The upper front of the robot's body needs a facing strip between the scanner's slot and the deck. It takes the first knock when a customer's rack is in the way. One per robot, 150 a year.

Millimetres, y aft from mid-robot, z from the floor. The slot's ceiling sheet, z 171 to 173, lies inside the strip and is 477.6 wide, with its front edge at y -285.8 and R78.8 corners. The strip is stitch-welded to it from inside. The deck's underside is at z 217; its outline is 480 wide, with its front at y -287 and R80 corners. The white side cover begins at y -144.7 on both sides, and the paint must not rub.

A green lens 12.4 high shines through each front corner, centred at z 193.5. With its round ends it spans just under 70° of the corner, even about the diagonal.

Flush with the deck outside and snug round the ceiling inside, the strip can only be 1.2 mm thick. DC01 sheet rolls to that shape and takes a dent without cracking. At 150 a year it needs no tool of its own.

The blank is laser-cut flat with both light slots in it, then rolled at two corners to 78.8 mm inside. It is 46 mm high, from the ceiling's underside to the deck, and ends at y -145, which leaves a 0.3 mm seam to the side cover.

Each light slot is 13 mm high, 0.3 mm clear of the lens all round, and has round ends. It spans 70° of the corner, with 16 mm of steel below it and 17 mm above. Upper, lower and end edges are broken by 0.2 mm, because hands touch them.

The model, in build123d:

```python
"""Band. X and Y are the robot's; Z starts at the strip's lower edge, 171 above the floor."""

import math
from functools import cache
from build123d import *

WIDTH, LENGTH, HEIGHT, CORNER_R = 480, 574, 220, 80
BAND_Z = 171
VISOR_Y = -145  # the strip ends here on both sides
LIGHT_Z, LIGHT_H, LIGHT_ARC = 193.5, 13, 70
SIDES = (1, -1)  # left, right
UP = (0, 0, 1)
LEFT = (1, 0, 0)
BRUSHED = 0.2  # what brushing takes off the cut edges of the thin covers
SKIN_T = 1.2
BRACKET_T = 3
HALF_W, HALF_L = WIDTH / 2, LENGTH / 2
CORNER_X, CORNER_Y = HALF_W - CORNER_R, HALF_L - CORNER_R
INNER_R = CORNER_R - SKIN_T
DECK_Z = HEIGHT - BRACKET_T
SKIN_X, SKIN_Y = HALF_W - SKIN_T / 2, HALF_L - SKIN_T / 2
VISOR_LINE = [(-SKIN_X, VISOR_Y), (-SKIN_X, -SKIN_Y), (SKIN_X, -SKIN_Y), (SKIN_X, VISOR_Y)]
CUT = Mode.SUBTRACT


def at(x=0, y=0, z=0, way=UP, turn=0):
    """A place whose Z points that way. Its X is the robot's X, or up where Z points left or right, then turned about Z."""
    return Plane((x, y, z), x_dir=UP if way[0] else LEFT, z_dir=way).location * Rot(0, 0, turn)


def bent(line, t, plane, r=None):
    """The section of a sheet bent along a middle line."""
    with BuildSketch(plane) as section:
        with BuildLine():
            FilletPolyline(*line, radius=(r or t) + t / 2)
        trace(line_width=t)
    return section.sketch


def skin(line, height, brushed):
    """A rolled cover; brushing breaks its upper and lower edges and both its ends."""
    extrude(bent(line, SKIN_T, Plane.XY, INNER_R), height, dir=UP)
    if brushed:
        lower, upright, upper = edges().group_by(Axis.Z)
        chamfer(lower + upper + upright.filter_by_position(Axis.Y, VISOR_Y - 1, VISOR_Y + 1), BRUSHED)


def sector(r0, r1, z0, z1, arc, mode=Mode.ADD):
    """Part of a ring, even about +X."""
    with BuildSketch(Plane.XZ.rotated((0, 0, -arc / 2))) as section:
        Polygon((r0, z0), (r1, z0), (r1, z1), (r0, z1), align=None)
    revolve(section.sketch, Axis.Z, arc, mode=mode)


@cache
def light_slot(height):
    """A round-ended slot round one corner."""
    arc = LIGHT_ARC - math.degrees(LIGHT_H / CORNER_R)
    with BuildPart() as slot:
        sector(CORNER_R - 5, CORNER_R + 5, -height / 2, height / 2, arc)
        with PolarLocations(CORNER_R, 2, -arc / 2, 2 * arc):
            Cylinder(height / 2, 10, rotation=(0, 90, 0))
    return slot.part


def corner_lights(y, z):
    """The places of the two lights at one end; their X points out through the corner."""
    return [at(side * CORNER_X, y, z, turn=math.degrees(math.atan2(math.copysign(1, y), side))) for side in SIDES]


brushed = True

with BuildPart() as band:
    skin(VISOR_LINE, DECK_Z - BAND_Z, brushed)
    with Locations(*corner_lights(-CORNER_Y, LIGHT_Z - BAND_Z)):
        add(light_slot(LIGHT_H), mode=CUT)

result = band.part
```
